Air at up to 0.6 MPa drives this part forwards in a nipper's cylinder, and a spring brings it back. It carries a hardened cone that closes the jaws. Positions are at rest, measured from the nipper's nose; forwards is towards the nose.

- Cylinder: 40 mm bore, hard anodised and greased. Stroke 32 mm; the bore's floor is at 35.5 mm.
- Cone: pressed into a 26 mm seat from the front, against a face at 80 mm. It reaches back to 96.5 mm, where it is 21 mm across.
- Return spring: round the cone, 36.8 mm across, swelling to 37.7 mm when short. It pushes on the same face.
- Rear cap: its front rim, at 87 mm, is the rest stop. Behind the rim it is hollow, 35.5 mm wide, to a floor at 112 mm. Air enters through that floor.
- The blades' tails reach 69.5 mm and must stay clear at full stroke.
- Waste little air; keep it light. One cut every ten seconds; 1,200 pieces a year.

This is a stepped cup, turned from 6061-T6. Skirt, seal groove and cone seat are cut in one chucking, so that they run true. A PTFE coat makes the piston the softer partner of the hard bore, and needs no separate guide ring.

The guide is 39.75 mm across and 19 mm long, from 68 to 87 mm. Its front stops 0.5 mm short of the bore's floor at full stroke. The skirt is bored to 38 mm, so the swelling spring stays free.

Behind the guide, a 33 mm boss fills the cap's hollow to within 1 mm of its floor, which leaves little dead space to fill at each cut. The boss is itself hollow, 30 mm wide, to save mass and leave room for cone and tails. Its 2.5 mm crown sees about 0.75 × 0.6 × 15² / 2.5² = 16 MPa.

A 35 x 2.5 O-ring sits in a groove with a 35.6 mm root, squeezed 12% to keep friction low.

CAD program (build123d, mm):

```python
"""Piston. A light cup: the long skirt guides it in the bore and houses the spring, and the boss fills the cap to save air."""

from build123d import *

BREAK = 0.5  # lead-in of bores and spigots
BARREL = 45
BORE = 40
SEAM = 0.3
CAP_FRONT = 87
PISTON_PLAY, PISTON_BOSS, PISTON_HOLLOW = 0.25, 33, 30  # the play outlasts both coats, the cone's press and the squeeze of the clamp that holds the cylinder
SPRING_ROOM = 38  # the skirt's bore, in which the spring swells as it shortens
PISTON_FRONT, PISTON_SHOULDER, PISTON_HOLLOW_X, PISTON_REAR, CROWN = 68, 80, 90, 111, 2.5
PISTON_GROOVE_X = 83.2
PISTON_GROOVE_WIDTH = 3.3
PISTON_GROOVE_ROOT = 35.6
CAM_SEAT = 26


def half_section(*points):
    """Half section of a piece that is turned about x, from (x, radius) corners."""
    with BuildSketch() as section:
        Polygon(*points, align=None)
    return section.sketch


def rims(part, diameter):
    """The circular edges of that diameter."""
    return part.edges().filter_by(GeomType.CIRCLE).filter_by(lambda e: abs(2 * e.radius - diameter) < 1e-4)


def groove(x, width, root):
    return half_section((x - width / 2, root / 2), (x + width / 2, root / 2), (x + width / 2, BARREL), (x - width / 2, BARREL))


PISTON_RADIUS = (BORE - PISTON_PLAY) / 2

boss, hollow, seat, skirt, floor = PISTON_BOSS / 2, PISTON_HOLLOW / 2, CAM_SEAT / 2, SPRING_ROOM / 2, PISTON_REAR - CROWN
with BuildPart() as piston:
    revolve(half_section((PISTON_FRONT, skirt), (PISTON_FRONT, PISTON_RADIUS), (CAP_FRONT, PISTON_RADIUS), (CAP_FRONT, boss),
                         (PISTON_REAR, boss), (PISTON_REAR, 0), (floor, 0), (floor, hollow), (PISTON_HOLLOW_X, hollow),
                         (PISTON_HOLLOW_X, seat), (PISTON_SHOULDER, seat), (PISTON_SHOULDER, skirt)), Axis.X)
    chamfer([*rims(piston, 2 * PISTON_RADIUS), rims(piston, SPRING_ROOM).sort_by(Axis.X)[0]], SEAM)
    chamfer([rims(piston, CAM_SEAT).sort_by(Axis.X)[0], rims(piston, PISTON_BOSS).sort_by(Axis.X)[-1]], BREAK)
    revolve(groove(PISTON_GROOVE_X, PISTON_GROOVE_WIDTH, PISTON_GROOVE_ROOT), Axis.X, mode=Mode.SUBTRACT)

result = piston.part
```
